- Carries one motor at the end of a drone's arm.
- Datum: motor axis; the arm runs toward −x, and up is the thrust direction.
- Below: two clamps on the arm tube, with flat tops threaded M3 at x −53 and −28, y ±12.5.
- Above: a motor with a 26.4 mm base. Its M3 holes lie crosswise, one pair 16 mm apart and the other 19 mm, and it may be fitted with either pair on either diagonal. Its turning shaft, 3 mm across, ends only 0.2 mm inside the base's lower face and must not rub.
- Three 2 mm leads leave the tube's mouth at x −22 and rise into the motor at x −13.
- Lift: 12 N at the motor axis.
- 6,000 a year.

Flat faces above and below ask for a flat plate. It is laser-cut from 1.9 mm 5052-H32 sheet, where holes and slots come free with the outline.

Lift bends it most at the nearer screw row: 12 N x 28 mm on a section 33 mm wide less two holes is 336 / 16 = 21 MPa, far below yield.

The outline is a 33 mm round under the motor with a tail to x −57.5, 4.5 mm past the last screws. Four short radial slots cover both hole spacings, so the motor fits on either diagonal. A 7 mm centre hole keeps the plate clear of the turning shaft. A slot of 9.5 x 5.5 mm at x −12.5 passes the three leads side by side. A 13 mm window between the clamp screws takes out metal that carries little. The sides are waisted by 2 mm, and three further 3.2 mm holes lie 12.5 mm from the motor axis.

The part in OpenSCAD (millimetres):

```openscad
// Motor plate.

$fn = 96;

M3_CLEAR = 3.2;
POST_AT = 12.5;
CLAMPS = [277, 302];
MOTOR_R = 330;
MOUNT_T = 1.9;
MOUNT_W = 33;
MOUNT_TAIL = 4.5;
MOUNT_CORNER = 3;
MOUNT_WAIST = 2;
MOUNT_WAIST_R = 12;
MOUNT_WAIST_AT = -17;
MOUNT_CENTRE = 7;
MOUNT_WINDOW = 13;
MOUNT_LEAD = [-12.5, 9.5, 5.5];  // the lead slot: place, length, width
MOTOR_HOLES = [[8, 45], [9.5, 135], [8, 225], [9.5, 315]];

tail = CLAMPS[0] - MOTOR_R - MOUNT_TAIL;
middle = (CLAMPS[0] + CLAMPS[1]) / 2 - MOTOR_R;

// A slot along x, from one end's centre to the other's
module slot(from, to, width) {
    hull()
        for (x = [from, to])
            translate([x, 0]) circle(d = width);
}

module outline() {
    offset(r = MOUNT_CORNER) offset(delta = -MOUNT_CORNER)
        difference() {
            union() {
                circle(d = MOUNT_W);
                translate([tail, -MOUNT_W / 2]) square([-tail, MOUNT_W]);
            }
            for (side = [-1, 1])
                translate([MOUNT_WAIST_AT, side * (MOUNT_W / 2 + MOUNT_WAIST_R - MOUNT_WAIST)])
                    circle(r = MOUNT_WAIST_R);
        }
}

module plate() {
    near = MOTOR_HOLES[0][0];
    far = MOTOR_HOLES[1][0];
    lead = (MOUNT_LEAD[1] - MOUNT_LEAD[2]) / 2;

    linear_extrude(height = MOUNT_T)
        difference() {
            outline();
            circle(d = MOUNT_CENTRE);
            for (hole = MOTOR_HOLES)
                rotate(hole[1]) slot(near, far, M3_CLEAR);
            for (at = [[POST_AT, 0], [0, POST_AT], [0, -POST_AT]])
                translate(at) circle(d = M3_CLEAR);
            translate([MOUNT_LEAD[0], 0])
                rotate(90) slot(-lead, lead, MOUNT_LEAD[2]);
            translate([middle, 0]) circle(d = MOUNT_WINDOW);
            for (clamp = CLAMPS, y = [-POST_AT, POST_AT])
                translate([clamp - MOTOR_R, y]) circle(d = M3_CLEAR);
        }
}

plate();
```
